The lid over a pool robot's debris basket swings on two small supports, one near each side. The robot often stands nose up at 55 degrees while the lid is open, so gravity then pulls the lid shut.

From the hinge axis, with x toward the lid's free end:
- Mounting ledge: 24.5 mm below, 2.5 mm thick, with a hole for a 2.9 mm screw from below at x = 12 and a 3.2 mm hole at x = 18.5.
- Hinge pin: 3 mm grooved pin, 8 mm long, fixed here and free in the lid.
- Lid: 2.5 mm thick; its underside lies 4.5 mm above the axis and falls a little over 2 degrees toward the free end, its front edge at x = −16.5; its side wall starts 3.7 mm outboard of the mounting holes' line.
- The lid must stop at 109 degrees and stay there until pushed.
- Splash, chlorine, sun when open.
- 10,000 a year, the same part left and right.

Support, end stop and catch all act in one plane, so a flat profile 4 mm thick can hold all three. Acetal suits the catch, which must spring many times, and moulding gives the profile without extra work. The acetal must be a black, UV-stabilised grade, since plain acetal turns brittle in the sun. Being symmetrical about its middle plane, the block fits both sides.

The post rises from the ledge to a 2.95 mm hole that grips the grooved pin. Its sloped face meets the lid's underside at 109 degrees and stops it.

Below, a finger 2.2 mm thick reaches about 16 mm forward from the post, with a hump near its tip. The lid's front edge clicks over the hump just before the stop, and the finger then holds the lid open on the slope. The holding force is to be tested.

A round boss of 6.5 mm takes the screw, which is wider than the plate allows. A 3 mm peg in the second hole keeps the block from turning.

The model, in build123d:

```python
"""Hinge block. Z is up, and y = 0 is its middle plane. The hinge axis runs along Y at x = 101, z = 240; the ledge's top is at z = 215.5."""

import math
from build123d import *

wall = 2.5
fine_draft = 0.5
pilot = {2.9: 2.3, 3.5: 2.8, 4.2: 3.3}  # for ISO 7049 tapping screws
pin_d = 3
crown_x, crown_heights, crown_half, crown_fall = (-90, 350), [249, 262, 241, 257, 213], 175, 6.5
tray_z = 215.5
lid_axis = (101, 240)
lid_open = 109
hinge_y, hinge_t, hinge_screw_x, hinge_peg_x = 126.3, 4, 113, 119.5
detent_root, detent_z, detent_tip = 109.5, (218.7, 220.9), (97.1, 223.9)


def tan(degrees):
    return math.tan(math.radians(degrees))


def polar(r, degrees):
    return (r * math.cos(math.radians(degrees)), r * math.sin(math.radians(degrees)))


def outline(corners):
    """A flat face through corners (x, y) or (x, y, radius)."""
    points, runs = [Vector(c[0], c[1]) for c in corners], []
    for k, corner in enumerate(corners):
        here = points[k]
        if len(corner) < 3:
            runs.append((here, None, here))
            continue
        back, on = (points[k - 1] - here).normalized(), (points[(k + 1) % len(points)] - here).normalized()
        half = math.radians(back.get_angle(on)) / 2
        leg = corner[2] / math.tan(half)
        runs.append((here + back * leg, here + (back + on).normalized() * (corner[2] / math.sin(half) - corner[2]), here + on * leg))
    edges = []
    for (start, middle, end), following in zip(runs, runs[1:] + runs[:1]):
        if middle is not None:
            edges.append(Edge.make_three_point_arc(start, middle, end))
        if (following[0] - end).length > 1e-6:
            edges.append(Edge.make_line(end, following[0]))
    return Face(Wire(edges))


def prism(face, z0, z1, angle=0):
    """The face at z0, drawn to z1; it narrows on the way by the draft angle."""
    solid = Solid.extrude(face.moved(Pos(0, 0, z0)), (0, 0, z1 - z0))
    if not angle:
        return solid
    walls = [f for f in solid.faces() if abs(f.normal_at().Z) < 0.5]
    return solid.draft(walls, Plane((0, 0, z0), z_dir=(0, 0, z1 - z0)), angle)


def peg(at, d, z0, z1, angle=fine_draft, lead=0):
    """A round boss or hole, d across at z0, that narrows toward z1, where it may end in a lead-in chamfer."""
    start, length = Plane((at[0], at[1], z0), x_dir=(1, 0, 0), z_dir=(0, 0, z1 - z0)), abs(z1 - z0)
    tip = d / 2 - length * tan(angle)
    if lead:
        return turned([(0, 0), (d / 2, 0), (tip + lead * tan(angle), length - lead), (tip - lead, length), (0, length)]).moved(start.location)
    return Solid.make_cone(d / 2, tip, length, start) if angle else Solid.make_cylinder(d / 2, length, start)


def across(face, y0, y1, angle=0):
    """A side view (x, z), drawn from y0 to y1."""
    return prism(face, -y0, -y1, angle).moved(Plane.XZ.location)


def cross_peg(at, d, y0, y1, angle=0, lead=0):
    """A pin or hole along Y through the point (x, z)."""
    return peg(at, d, -y0, -y1, angle, lead).moved(Plane.XZ.location)


def turned(profile):
    """A half section (r, z), revolved about Z."""
    return Solid.revolve(outline(profile).moved(Plane.XZ.location), 360, Axis.Z)


def cut(*solids):
    add(list(solids), mode=Mode.SUBTRACT)


def crown_z(x, y=0):
    t, order = (x - crown_x[0]) / (crown_x[1] - crown_x[0]), len(crown_heights) - 1
    return sum(math.comb(order, k) * t**k * (1 - t) ** (order - k) * z for k, z in enumerate(crown_heights)) - crown_fall * (y / crown_half) ** 2


with BuildPart() as hinge:
    x, z = lid_axis
    reach, lean = crown_z(x, hinge_y) - wall - z, lid_open - 2  # the lid's top falls 2 degrees here
    stop = [Vector(x, z) + Vector(*polar(reach, lean + 90)) + Vector(*polar(run, lean)) for run in (4, -15)]
    # The lid's front edge clicks over the hump of a spring finger, which keeps it open even when the robot stands nose up at 55 degrees
    (low, high), (hump_x, hump_z), heel = detent_z, detent_tip, hinge_peg_x + 2.5
    finger = [(detent_root, stop[1].Y, 1), (detent_root, high, 1), (hump_x + (hump_z - high) / tan(50), high), (hump_x, hump_z, 1), (hump_x - 4, hump_z - 1.2), (hump_x - 4, high), (hump_x - 2, low), (detent_root, low, 1)]
    post = [(detent_root, tray_z), (heel, tray_z), (heel, tray_z + wall), (x + 3.5, z + 3.4, 3), (stop[0].X + 0.2, z + 3.4, 3.8), (stop[1].X, stop[1].Y)]
    add(across(outline(post + finger), -hinge_t / 2, hinge_t / 2))
    add([peg((hinge_screw_x, 0), 6.5, tray_z, tray_z + 10, 0), peg((hinge_peg_x, 0), 3, tray_z + 1, tray_z - wall, 0)])
    cut(peg((hinge_screw_x, 0), pilot[2.9], tray_z - 1, tray_z + 8.5, 0), cross_peg(lid_axis, pin_d - 0.05, -5, 5))

result = hinge.part
```
